We need a cap for the outer end of the right wing. It closes the panel and lets the wing end without a blunt face, at 20 m/s in cruise.

The panel's end section has a 121 mm chord. It rises 12.5 mm above the chord plane and reaches 6 mm below, with a 2 mm thick trailing edge. The skins are 0.85 mm ASA. Inside, the spar stops 10.5 mm short of the end. The last 32 mm of chord belong to the aileron, which stops 2 mm short of the end; its hinge spar reaches 40 mm ahead of the trailing edge.

The wing travels in a case that leaves about 180 mm beyond the panel's end. The tip will be knocked in loading and stands in sun and dust. Keep it light, since it sits at the far end of the wing. 300 a year.

The surface curves in every direction and the part is hollow, which suits powder printing in PA12. It is painted like the rest of the wing.

The tip adds 110 mm of span, well inside the case. Over that length the leading edge sweeps back, the chord shrinks from 121 to 12 mm and the end rises by 29 mm, so the section runs out gradually.

A 10 mm spigot enters between the wing's skins and is bonded there. It stays 0.5 mm clear of the spar's end. It also stops 44 mm ahead of the trailing edge, which keeps it clear of the aileron and its hinge spar.

To save mass the tip is hollow for its first 70 mm, with walls of 1.1 to 1.3 mm near the panel, about 1.7 mm where the hollow ends, and more at the leading edge, where knocks land. The hollow opens through the spigot, so loose powder can be emptied out. The outermost 40 mm is solid. It is 13 mm thick where the hollow ends and 3 mm at the very end, and weighs about 18 g, which is a weak spot in a part that should be light. The hollow must run on to 90 mm from the panel, where the tip is still 8 mm thick, with walls of 1.5 mm. That saves about 6 g and leaves the last 20 mm solid against knocks. The added stretch needs this constant wall, as the rule in `tip_body` leaves no sound room so far out.

The part in CadQuery (millimetres):

```python
"""Wing tip right.

x runs aft, y outboard, z up from the chord plane. The panel ends at y = 980, where its leading edge lies at x = 97.
"""

import math
import cadquery as cq

SKIN = 0.85
GLUE = 0.19  # glue line between a skin and what is bonded to it
FILLED = 0.25  # more, for filled epoxy, at the spigot's nose, top and bottom, where the skins are deeply drawn


class Panel:
    def __init__(self, root, tip, slopes, flap):
        self.root, self.tip, self.slopes, self.flap = root, tip, slopes, flap


EDGE = 1  # half the thickness of a trailing edge
WING = Panel((72, 0, 230, (23, 69, 48), (10.5, 28, 176)), (980, 97, 121, (12.5, 36, 48), (6, 15, 93)), (0.19, 0.05), 32)
TIP_Y = WING.tip[0]
WING_TIP = [(980, 97, 218, 0, 1), (1000, 100, 218, 0.3, 0.97), (1020, 106, 220, 2, 0.9), (1040, 120, 224, 6, 0.76), (1058, 142, 231, 12, 0.57),
            (1072, 171, 238, 18, 0.38), (1083, 207, 246, 24.5, 0.2), (1090, 241, 253, 29, 0.06)]
SPIGOT = 10


def row_at(rows, x):
    """The row at x, on curves that pass through the given rows and never overshoot them."""
    k = min(max(sum(row[0] <= x for row in rows) - 1, 0), len(rows) - 2)

    def slope(i, j):
        near = rows[max(i - 1, 0):i + 2]
        (g, p), (h, q) = [(b[0] - a[0], (b[j] - a[j]) / (b[0] - a[0])) for a, b in (near[:2], near[-2:])]
        return 3 * (g + h) / ((2 * h + g) / p + (h + 2 * g) / q) if p * q > 0 else 0

    a, b = rows[k], rows[k + 1]
    h = b[0] - a[0]
    t = (x - a[0]) / h
    return [(1 + 2 * t) * (1 - t) ** 2 * a[j] + t * (1 - t) ** 2 * h * slope(k, j) + t * t * (3 - 2 * t) * b[j] + t * t * (t - 1) * h * slope(k + 1, j)
            for j in range(1, len(a))]


def between(panel, y, root, tip):
    return root + (tip - root) * ((y - panel.root[0]) / (panel.tip[0] - panel.root[0]))


def flank(panel, y, side, depth=0.0, foot=0.0, end=0.0, filled=0.0):
    """Control points of the upper (1) or lower (-1) side at y: nose, back and flat run, so deep under the surface."""
    slope, ends = panel.slopes[side < 0], []
    for span, le, chord, *sides in (panel.root, panel.tip):
        high, crest, flat = sides[side < 0]
        nose, edge, stop = depth + filled, EDGE - depth * math.hypot(1, slope), max(end, depth)
        top, run = high - nose, edge + slope * flat - filled * (flat > chord / 2) / 2
        points = [(nose, foot), (nose, top / 2), (0.42 * crest + 0.4 * nose, top), (crest, top),
                  (chord - flat - (top - run) / slope, top), (chord - flat, run), (chord - stop, edge + slope * stop)]
        ends.append([cq.Vector(le + x, span, side * z) for x, z in points])
    points = [between(panel, y, a, b) for a, b in zip(*ends)]
    return [points[:4], points[3:6], points[5:]]


def curves(polygons, warp=lambda p: p):
    return [cq.Edge.makeBezier([warp(v) for v in p]) if len(p) > 2 else cq.Edge.makeLine(*map(warp, p)) for p in polygons]


def foil(panel, y, depth=0.0, end=0.0, warp=lambda p: p, filled=0.0):
    upper, lower = (flank(panel, y, side, depth, 0, end, filled) for side in (1, -1))
    return cq.Wire.assembleEdges(curves([*upper, [upper[2][1], lower[2][1]], *(p[::-1] for p in lower[::-1])], warp))


def foil_body(panel, y0, y1, depth=0.0, end=0.0, filled=0.0):
    return cq.Solid.makeLoft([foil(panel, y, depth, end, filled=filled) for y in (y0, y1)], True)


def tip_body(panel, rows, wall=0.0):
    """A swept, upturned tip; with a wall, the room inside it, which leaves the nose twice as thick."""
    y0, le0, chord0 = panel.tip[:3]
    sections = []
    for y, le, te, rise, share in rows:
        def warp(p):
            edge = math.copysign(min(abs(p.z), EDGE), p.z)
            return cq.Vector(le + wall + (p.x - le0) / chord0 * (te - le - wall), y, rise + edge + (p.z - edge) * share)
        sections.append(foil(panel, y0, wall / share ** 2, 24 * wall / share, warp, wall / 6))
    return cq.Solid.makeLoft(sections)


INSIDE = SKIN + GLUE


def former(panel, y0, y1, end, wall=0.0):
    """What fits inside a panel's skins; with a wall, the room inside that wall."""
    return foil_body(panel, y0, y1, INSIDE + wall, end, FILLED)


TIP_WALL = 1.1


def make_wing_tip_right():
    """Hollow, and open through its spigot."""
    rows = [(y, *row_at(WING_TIP, y)) for y in range(TIP_Y, WING_TIP[-1][0] + 1, 10)]
    return (
        cq.Workplane(obj=tip_body(WING, rows))
        .union(cq.Workplane(obj=former(WING, TIP_Y - SPIGOT, TIP_Y + 2, WING.flap + 12)))
        .cut(cq.Workplane(obj=tip_body(WING, [(TIP_Y + 2.5, *row_at(WING_TIP, TIP_Y + 2.5)), *rows[1:8]], TIP_WALL)))
        .cut(cq.Workplane(obj=former(WING, TIP_Y - 2 * SPIGOT, TIP_Y + 3, WING.flap + 14, TIP_WALL)))
    )


result = make_wing_tip_right()
```
